- Last-but-one wheel of a servo gearbox, turning a steel pinion that is pressed into it.
- Load: 0.47 N m when the user's rudder jams, a third of that in normal work; 240 rpm.
- Driven by a steel pinion of 12 teeth, module 0.3, 20 degrees, 4.41 mm over the tips, its teeth thinned by 0.035 mm, 9.15 mm away. Reduction about 4.
- Centres may close by 0.075 mm.
- The pressed-in pinion has a spigot 4.54 mm across and 2.05 mm long.
- Beside it: a 6.6 mm shaft, 11 mm from axis to axis.
- Above and below: 2.7 mm between a gear and a bearing, both of which it overlaps.
- Greased; 60,000 a year.

Strength decides this wheel. The tooth force is 0.47 / 0.00735 = 64 N, and the driving pinion sets the module at 0.3. With a 2 mm face, about all that the gaps allow, I estimate 370 MPa at the roots. That is past the yield of brass, near 310, but less than half that of heat-treated 42CrMo4, about 850.

49 teeth suit the 12-tooth pinion and the centres. I shift them in by 0.4 module, which makes the wheel 15.06 mm across and leaves 0.17 mm to the neighbouring shaft. Unshifted, it would have 0.05. When the centres close, they take up 0.055 mm of backlash. Thinning the teeth by 0.035 mm, as the pinion's are, lets the mesh still run free.

The blank is turned from bar, reamed to 4.5 mm for a 0.04 mm press fit, and hobbed. A phosphate coat holds the grease and keeps rust off.

CAD program (FreeCAD, mm):

```python
"""Third wheel."""

import math
import FreeCAD as App
import Part
from FreeCAD import Vector

PRESSURE_ANGLE, SHIFT, BACKLASH = 20, 0.4, 0.015  # a gear is thinned by BACKLASH, unless THINNED names it
MOTOR_PINION, FIRST_WHEEL = (0.3, 9, 0.35), (0.3, 49, -0.5)
FIRST_PINION, SECOND_WHEEL = (0.3, 12, 0.35), (0.3, 49, -SHIFT)
SECOND_PINION, THIRD_WHEEL = FIRST_PINION, SECOND_WHEEL
THIRD_PINION = (0.5, 11, 0.3)
ROOT_ROUND = 0.2  # of a module: the height of the round that the hob leaves at the root
TOPPED = {MOTOR_PINION: 0.01}  # turned under size, so that the tips keep a land
THINNED = dict.fromkeys((FIRST_WHEEL, FIRST_PINION, SECOND_WHEEL, SECOND_PINION, THIRD_WHEEL), 0.035)  # in place of BACKLASH, so that the fine stages run free on moulded centres
THINNED[THIRD_PINION] = 0.05  # the pressed-in pinion, which is not drawn here


def tip_d(gear):
    module, teeth, shift = gear
    return module * (teeth + 2 + 2 * shift) - TOPPED.get(gear, 0)


def thinning(gear):
    return THINNED.get(gear, BACKLASH)


THIRD_FACE = 2
LARGE_HUB = 4.5
EDGE = 0.1


def teeth(gear):
    """The section of an involute gear, with a tooth on +x."""
    module, count, shift = gear
    alpha, pitch = math.radians(PRESSURE_ANGLE), module * count / 2
    base, root, tip = pitch * math.cos(alpha), pitch + module * (shift - 1.25), tip_d(gear) / 2
    thickness = module * (math.pi / 2 + 2 * shift * math.tan(alpha)) - thinning(gear)

    def half_angle(radius):
        roll = math.acos(min(base / radius, 1))
        return thickness / (2 * pitch) + math.tan(alpha) - alpha - math.tan(roll) + roll

    def point(radius, turn):
        return Vector(radius * math.cos(turn), radius * math.sin(turn), 0)

    foot = root + ROOT_ROUND * module
    radii = [foot, max(base, (foot + tip) / 2), tip]
    step, edges = 2 * math.pi / count, []
    for middle in (k * step for k in range(count)):
        rising, falling = ([point(r, middle + side * half_angle(r)) for r in radii] for side in (-1, 1))
        next_foot = point(foot, middle + step - half_angle(foot))
        for arc in (rising, (rising[-1], point(tip, middle), falling[-1]), falling[::-1], (falling[0], point(root, middle + step / 2), next_foot)):
            edges.append(Part.Arc(*arc).toShape())
    return Part.Face(Part.Wire(edges))


def bored(diameter, length):
    """A through bore from z = 0, chamfered at both mouths."""
    radius = diameter / 2
    lower = Part.makeCone(radius + EDGE, radius, EDGE)
    middle = Part.makeCylinder(radius, length - 2 * EDGE, Vector(0, 0, EDGE))
    upper = Part.makeCone(radius, radius + EDGE, EDGE, Vector(0, 0, length - EDGE))
    return middle.multiFuse([lower, upper])


gear = THIRD_WHEEL
face = THIRD_FACE
bore = LARGE_HUB

wheel = teeth(gear).extrude(Vector(0, 0, face))
wheel = wheel.cut(bored(bore, face))

result = wheel
Part.show(result)
```
